Needed: 1,000 a year, to carry the stepper motor on the end of a ball screw slide and keep it in line with the screw.

- Datum: inner face x = 0, motor side positive; centre y = 0; slide's underside z = 0. Screw axis at z 43.5.
- NEMA 23 motor: 38.1 mm pilot, holes on a 47.14 mm square, 0.9 N m.
- Alternative NEMA 17 motor: M3 threads on a 31 mm square; it brings a 38.1/22 mm centring ring.
- A 20 mm coupling is put in and taken out from the motor side.
- Body end: M4 threads at (y, z) = (±18, 11.2) and (0, 5). Their heads must stay reachable with the motor on.
- Bearing block's foot touches the inner face from z 12.5 to 22.5, with 4 mm dowels at (±10, 17.5) standing out 5 mm. It can push outward with 1.02 kN.
- Height limit: z 80.

Alignment comes first, so the dowels that locate this plate stand in the bearing block, not in the body. I mill it from 6061-T6 and cut pilot recess, dowel holes and outline in one clamping. The recess is 38.15 mm, which lets the pilot sit at most 0.025 mm off, and 2.5 mm deep.

A 23 mm opening passes the coupling and leaves a floor under the NEMA 17 ring. The NEMA 23 holes are M4 threads through the full 8 mm. The plate is 56 mm wide, which leaves 2.4 mm of metal beside them, and ends at z 71.5. The NEMA 17 screws come from the inner face, with heads sunk 3.4 mm, so that motor goes on before the plate does.

A stall pushes at z 17.5. Tipping about the bottom edge, it loads each upper M4 screw with about 0.7 kN. The heads are sunk 4.4 mm and lie just below the motor's flange.

The model, in build123d:

```python
"""Motor plate."""

from math import dist
from build123d import *

axis_z = 43.5
lead_in, edge_break = 0.5, 0.3
slip = 0.02  # play of a located fit
M2_5 = 2.5
M3 = 3
M4 = 4
metric = {M2_5: (0.45, 2.9), M3: (0.5, 3.4), M4: (0.7, 4.5)}
heads = {M2_5: (4.5, 2, 5), M3: (5.5, 2.5, 6), M4: (7, 3, 7.5)}
end_screws = [(-18, 11.2), (0, 5), (18, 11.2)]  # M4, in the extrusion's ports
dowel_d = 4
dowel_hole_d = dowel_d + slip
seat_z = 12.5
plate_t, plate_chamfer, end_sink = 8, 0.8, 4.4
plate_lift = 0.1  # the plates stay above the body's mounting face
motor_w, motor_r, motor_opening = 56, 4, 23
motor_h = axis_z + motor_w / 2
nema23_square, nema23_pilot, pilot_depth = 47.14, 38.15, 2.5  # NEMA 23 face: four M4 threads
nema17_square, nema17_sink = 31, 3.4  # NEMA 17 holes, for lighter slides of the series; that motor brings a 38.1/22 centring ring and an 8/5 sleeve
foot_t = 10
foot_y = 10
motor_dowels = [(way * foot_y, seat_z + foot_t / 2) for way in (-1, 1)]  # in the foot's end: they put the motor's pilot on the bearings' axis
LOW = (Align.CENTER, Align.CENTER, Align.MIN)


def rounded(corners):
    """A face through corners (u, v) or (u, v, radius)."""
    with BuildSketch(mode=Mode.PRIVATE) as face:
        Polygon(*[c[:2] for c in corners], align=None)
        for r in sorted({c[2] for c in corners if len(c) == 3}):
            spots = [c[:2] for c in corners if c[2:] == (r,)]
            fillet([v for v in face.vertices() if any(dist((v.X, v.Y), spot) < 1e-6 for spot in spots)], r)
    return face.sketch


def both_sides(half):
    """The corners of a symmetric outline, from those of its right half, bottom to top."""
    return [*half, *[(-u, *rest) for u, *rest in reversed(half)]]


def square(side, u=0, v=0):
    return [(u + a * side / 2, v + b * side / 2) for a, b in ((-1, -1), (1, -1), (1, 1), (-1, 1))]


def across(x):
    """The plane across the slide at x; its axes are y and z."""
    return Plane.YZ.offset(x)


def turned(profile):
    """A solid of revolution about x, through corners (x, diameter) or (x, diameter, radius)."""
    with BuildPart(mode=Mode.PRIVATE) as part:
        with BuildSketch():
            add(rounded([(x, d / 2, *r) for x, d, *r in profile]))
        revolve(axis=Axis.X)
    return part.part


def plate_outline(w, h, r, foot_r):
    return rounded(both_sides([(w / 2, plate_lift, foot_r), (w / 2, h, r)]))


def fixing_holes(outward, dowels):
    """Counterbored screw holes and dowel holes of an end plate whose inner face is at x = 0."""
    with BuildPart(mode=Mode.PRIVATE) as holes:
        for places, d, depth in ((end_screws, metric[M4][1], plate_t), (end_screws, heads[M4][2], end_sink), (dowels, dowel_hole_d, plate_t)):
            with BuildSketch(across(outward * plate_t)):
                with Locations(*places):
                    Circle(d / 2)
            extrude(amount=-outward * depth)
        with Locations(*[Location((0, y, z), (0, 90 * outward, 0)) for y, z in dowels]):
            Cone(dowel_hole_d / 2 + edge_break, dowel_hole_d / 2, edge_break, align=LOW)
    return holes.part


with BuildPart() as plate:
    with BuildSketch(across(0)):
        add(plate_outline(motor_w, motor_h, motor_r, motor_r))
    extrude(amount=plate_t)
    chamfer(plate.faces().sort_by(Axis.X)[-1].edges(), plate_chamfer)
    chamfer(plate.faces().sort_by(Axis.X)[0].edges(), edge_break)
    with Locations((0, 0, axis_z)):
        floor = plate_t - pilot_depth
        add(turned([(0, 0), (0, motor_opening), (floor, motor_opening), (floor, nema23_pilot), (plate_t - lead_in, nema23_pilot),
                    (plate_t, nema23_pilot + 2 * lead_in), (plate_t, 0)]), mode=Mode.SUBTRACT)
    for side, d, depth in ((nema23_square, M4, plate_t), (nema17_square, metric[M3][1], plate_t), (nema17_square, heads[M3][2], nema17_sink)):
        with BuildSketch(across(0)):
            with Locations(*square(side, 0, axis_z)):
                Circle(d / 2)
        extrude(amount=depth, mode=Mode.SUBTRACT)
    add(fixing_holes(1, motor_dowels), mode=Mode.SUBTRACT)

result = plate.part
```
